When a pipette's thumb knob reaches the end of its measured stroke, it lands on this piece. Pressing harder moves the piece down 3 mm to a solid stop, which blows out the last drop.

Heights are from the handle's inner floor, which is that solid stop and has an 8.4 mm hole. The plunger's shoulder, 9.6 mm across, must land at 4.5 mm. Its 7.6 mm spigot carries on down, and its stem grows to 9.7 mm across 10.5 mm higher up. At rest the piece is pushed up against a nut at 15 mm, whose face spans 13.8 to 17.6 mm diameter.

A spring stands on the floor: 16 mm outside, 13.6 mm inside, 20.5 mm free, 1.6 N/mm. It must give at least 10 N at rest. The surrounding bore is 17.7 mm at its narrowest.

Misuse load is 50 N. 50,000 are needed yearly.

The plunger must land low while the spring pushes high, so the piece is a cup with a flange at its rim. It slides on each stroke and is moulded in acetal, parted at the top of the flange.

The floor is 1.5 mm thick. With its top at 4.5 mm, 3 mm remains below it for the blow-out. Its 8.0 mm hole passes the spigot and still leaves about 22 mm² under the plunger's shoulder, so 50 N makes 2.3 MPa. At the solid stop the handle's floor supports it almost directly beneath, so it is squeezed more than bent.

The cup is 13.2 mm across and fits inside the spring. Its bore of 10.4 mm clears the stem.

The flange is 17.4 mm across and 1.5 mm thick, and guides the sleeve in the bore. Its underside compresses the spring to 13.5 mm: 7 mm × 1.6 N/mm = 11 N at rest.

CAD program (CadQuery, mm):

```python
"""Stop sleeve. The stem lands on its floor at the first stop.

Origin at the sleeve's underside, which at rest is 3 mm above the handle's inner floor.
FIRST_STOP_Z and CALIBRATION_Z count from a level 82.5 mm below that floor.
"""

import cadquery as cq

STEM_D = 10.2
FIRST_STOP_Z = 87
SPIGOT_D = 7.6
CALIBRATION_Z = 97.5
CUP_D, CUP_FLANGE_D, WALL = 13.2, 17.4, 1.5
CUP_Z = FIRST_STOP_Z - WALL


def half_section(*points):
    """Radii and heights, to revolve about Z."""
    return cq.Workplane("XZ").polyline(points).close()


r, top, flange = CUP_D / 2, CALIBRATION_Z - CUP_Z, CUP_FLANGE_D / 2
bore, hole = STEM_D / 2 + 0.1, SPIGOT_D / 2 + 0.2
sleeve = half_section(
    (hole, 0),
    (r - 0.1, 0),
    (r, top - WALL),
    (flange, top - WALL),
    (flange, top),
    (bore + 0.1, top),
    (bore, WALL),
    (hole, WALL),
).revolve(360, (0, 0, 0), (0, 1, 0))

result = sleeve
```
